Origin: the fog column's axis, on the cover's top face; y positive to the rear.
- Closes a disinfectant tank, presses its seal, and carries the fog column.
- Column socket: neck 88 in diameter through the cover, four 2.9 screws from below on a 53 radius, at 45 degrees. A 70 N sideways push 487 mm up gives 34 N m.
- Four posts below take M6 screws at (±125, -113) and (±125, 129). The same screws hold the plastic cabinet, whose top lies under the cover.
- Opening to hide: x -110 to 125, y -133 to 153.
- A foam seal pushes up all round the opening.
- The cabinet's back face is at y = 178.
- Room: x ±158, y -160 to 188, but only to 186 beyond x = ±138, where the stand's uprights are; behind the cabinet no lower than z = -26, where a drain spout is parked.
- Chlorinated fog beneath, wiping above. 120 a year.

Fog condenses on the underside, and any scratch or screw hole would let chlorine at plain steel. I use 316 sheet and powder coat it as well.

The load is the column's 34 N m. Over posts 250 mm apart that is about 70 N on each screw, which is small, but a thin sheet would dish and let the seal go. At 2.5 mm it stays stiff enough to press foam evenly between four screws, which I'll check on the first one.

The plate is 270 mm wide and runs from y = -142 to 184, so it covers the opening by at least 9 mm. At the rear it turns down 22 mm round a 10 mm inside radius. That stiffens the rear edge and stops 4 mm above the drain spout. The front corners are rounded to 10 mm for the hands that wipe them.

The neck's hole is 88.6 mm. One laser cut and one bend make the piece.

The part in CadQuery (millimetres):

```python
"""Tank cover. z = 0 is its top, and the fog column's axis stands at y = 42. Four black screws clamp it and the cabinet to the posts"""

import cadquery as cq

CAB_Y = 42
TANK_Y = 50
TANK_POSTS = [(s * 125, TANK_Y + t * 121) for s in (-1, 1) for t in (-1, 1)]
COVER_W, COVER_FRONT, COVER_BACK, COVER_SHEET, COVER_DROP, COVER_BEND = 270, -100, 226, 2.5, 22, 10
COLLAR_NECK_D = 88
COLLAR_SCREW_R = 53
M3 = 3.4
M6 = 6.6

bend = COVER_BEND + COVER_SHEET

cover = (
    cq.Workplane("YZ")
    .moveTo(COVER_BACK, -COVER_DROP)
    .lineTo(COVER_BACK, -bend)
    .tangentArcPoint((COVER_BACK - bend, 0), relative=False)
    .lineTo(COVER_FRONT, 0)
    .lineTo(COVER_FRONT, -COVER_SHEET)
    .lineTo(COVER_BACK - bend, -COVER_SHEET)
    .tangentArcPoint((COVER_BACK - COVER_SHEET, -bend), relative=False)
    .lineTo(COVER_BACK - COVER_SHEET, -COVER_DROP)
    .close()
    .extrude(COVER_W / 2, both=True)
    .faces("<Y")
    .edges("|Z")
    .fillet(10)
)

cover = (
    cover.copyWorkplane(cq.Workplane("XY", origin=(0, CAB_Y, 0)))
    .pushPoints([(0, 0)])
    .hole(COLLAR_NECK_D + 0.6)
    .polarArray(COLLAR_SCREW_R, 45, 360, 4)
    .hole(M3)
)
cover = cover.copyWorkplane(cq.Workplane("XY")).pushPoints(TANK_POSTS).hole(M6)

result = cover
```
